This part joins the four cable legs of a temporary grounding set and carries the fault between them. Each leg ends in a 14 mm copper ferrule, held down by an eye bolt.

- Ferrule axes lie in the plane z = 0. Eye centres and tip directions: (-6.5, -37) at 10°, (-29, 0) at 0°, (-6.5, 37) at -10°, (29, 0) at 180°.
- From the eye's centre, the ferrule's tip is at +28.5. A shroud 20 mm across runs from -24.5 to -32.5.
- Each eye is 28 mm across and 17 long. Its M16 stud points down to z = -45. A spring washer (3.5) and a nut (14.8) go on it.
- An arm 16 mm wide runs above each ferrule, its underside at z = 3. It must not swing while the nut is tightened.
- 12 kN per bolt, all of it through the ferrule's contact; 27 kA for 15 cycles.
- Outdoors, uncoated. 1,500 a year.

The bolt's force has to reach the ferrule and nothing else. So each eye sinks into a pocket 21 mm long whose floor is at z = -16.5, which leaves it more than 2 mm clear below and at least 1.7 mm at each end. The ferrule bridges the pocket and beds on both sides in a milled seat of 14.1 mm.

I choose tin bronze, sand cast. It stands the weather bare, and 1,500 a year suits a pattern. The plate is 9 mm thick. Under each station a pad goes down to z = -24, which leaves 7.5 mm of metal below the pocket and room on the stud for washer and nut. The pads are faced and drilled 17.5 for the M16 stud.

Low ribs rise to z = 5 on both sides of each ferrule. They overlap the arm by 2 mm and stop it swinging. Notches in the plate's edge give the shrouds 1 mm of room all round. Pad sides have 8 degrees of draft and the ribs 5, so the pattern draws cleanly.

The part in build123d (millimetres):

```python
"""Terminal block."""

from build123d import *

DRAFT, EDGE = 1.5, 1.5
SAND_DRAFT = 2
PLATE_TOP, PLATE_UNDER = -3, -12
PLATE_HALF = [(55, 13.5), (31, 23), (20, 47), (9, 55), (-19, 60), (-30.5, 54), (-36, 22), (-55, 14)]
MID_X, SIDE_AT, FAN = 29, (-6.5, 37), 10
POCKET_R, POCKET_L, POCKET_FLOOR = 16.5, 21, 16
GUIDE_FROM, GUIDE_TO, GUIDE_Y, GUIDE_W, GUIDE_TOP = 11, 23, 11.5, 5.5, 5
PAD_L, PAD_W, PAD_Z, BOLT_HOLE = 33, 35, -24, 17.5
SEAT_D, SEAT_HALF, SHROUD_ROOM = 14.1, 44, 1
PLAIN_D = 14
PLAIN_TIP = 28.5
PLAIN_L = 61
SHROUD_D = 20
SHROUD_L = 8
JACKET_END = SHROUD_L - PLAIN_L
STATIONS = [Pos(SIDE_AT[0], -SIDE_AT[1]) * Rot(Z=FAN), Pos(X=-MID_X), Pos(*SIDE_AT) * Rot(Z=-FAN), Pos(X=MID_X) * Rot(Z=180)]


def drafted(sketch, height, edge=0, taper=DRAFT, top=None):
    """A cast wall that rises from the parting with draft, rounded along its top, which may slant."""
    with BuildPart() as wall:
        extrude(sketch, height, dir=(0, 0, 1))
        draft(wall.faces().sort_by(Axis.Z)[1:-1], Plane.XY, taper)
        if top:
            split(bisect_by=top, keep=Keep.BOTTOM)
        if edge:
            fillet(wall.faces().sort_by(Axis.Z)[-1].edges(), edge)
    return wall.part


def turned(*profile):
    """A round body through (radius, z) points."""
    with BuildPart() as body:
        with BuildSketch(Plane.XZ):
            Polygon(*profile, align=None)
        revolve(axis=Axis.Z)
    return body.part


def guide_rib(length):
    with BuildSketch() as plan:
        SlotOverall(length, GUIDE_W)
    return Pos(Z=PLATE_TOP - 2) * drafted(plan.sketch, GUIDE_TOP - PLATE_TOP + 2, EDGE, 5)


def block_pocket():
    """The room that an eye sinks into."""
    with BuildPart() as pocket:
        with BuildSketch(Plane.YZ) as section:
            Rectangle(2 * POCKET_R + 2, 2 * POCKET_R)
            chamfer(section.vertices().group_by(Axis.Y)[0], POCKET_R + 1 - POCKET_FLOOR / 2)
            fillet(section.vertices().group_by(Axis.Y)[0], 4)
        extrude(amount=POCKET_L, both=True)
        with BuildSketch(Plane.XY.offset(PLATE_TOP)):
            RectangleRounded(POCKET_L, 2 * POCKET_R, 6)
        extrude(amount=-POCKET_R, taper=SAND_DRAFT, mode=Mode.INTERSECT)
        fillet([e for e in pocket.edges() if e.bounding_box().max.Z < PLATE_TOP - 1], 2)
    return pocket.part


def block_notch():
    """The room in the plate's edge for a ferrule's shroud."""
    r, floor = SHROUD_D / 2 + SHROUD_ROOM, PLAIN_TIP + JACKET_END
    with BuildPart() as notch:
        with BuildSketch(Plane.XY.offset(PLATE_TOP)):
            with Locations((floor + 2 - r, 0)):
                Circle(r)
        extrude(amount=-POCKET_R, taper=SAND_DRAFT)
        add(Rot(Y=90) * turned((0, floor - SHROUD_L), (r, floor - SHROUD_L), (r, floor), (0, floor + r)))
    return notch.part


def block_casting(stock=0):
    with BuildSketch() as outline:
        Polygon(*PLATE_HALF, *[(x, -y) for x, y in reversed(PLATE_HALF)], align=None)
        fillet([v for v in outline.vertices() if POCKET_R < abs(v.Y) < SIDE_AT[1]], 12)
        fillet([v for v in outline.vertices() if not POCKET_R < abs(v.Y) < SIDE_AT[1]], 3)
    with BuildSketch() as pad:
        RectangleRounded(PAD_L, PAD_W, 12)
    pocket, notch, short, long = block_pocket(), block_notch(), guide_rib(GUIDE_TO - GUIDE_FROM), guide_rib(2 * (MID_X - GUIDE_FROM))
    middle = (GUIDE_FROM + GUIDE_TO) / 2
    with BuildPart() as block:
        add(Pos(Z=PLATE_UNDER) * drafted(outline.sketch, PLATE_TOP - PLATE_UNDER, 1, SAND_DRAFT))
        with Locations(*STATIONS):
            add(Pos(Z=PLATE_UNDER) * Rot(X=180) * drafted(pad.sketch, PLATE_UNDER - PAD_Z + stock, 0, 8))
        fillet([e for w in block.faces().filter_by_position(Axis.Z, PLATE_UNDER - 0.1, PLATE_UNDER + 0.1)[0].inner_wires() for e in w.edges()], 2)
        with Locations(*STATIONS):
            with Locations((-middle, GUIDE_Y), (-middle, -GUIDE_Y)):
                add(short)
        with Locations(*STATIONS[::2]):
            with Locations((middle, GUIDE_Y), (middle, -GUIDE_Y)):
                add(short)
        with Locations((0, GUIDE_Y), (0, -GUIDE_Y)):
            add(long)
        with Locations(*STATIONS):
            add(pocket, mode=Mode.SUBTRACT)
            add(notch, mode=Mode.SUBTRACT)
    return block.part


with BuildPart() as block:
    add(block_casting())
    with Locations(*STATIONS):
        Cylinder(BOLT_HOLE / 2, -2 * PAD_Z, mode=Mode.SUBTRACT)
        with Locations((0, 0, (SEAT_D - PLAIN_D) / 2)):
            Cylinder(SEAT_D / 2, 2 * SEAT_HALF, rotation=(0, 90, 0), mode=Mode.SUBTRACT)

result = block.part
```
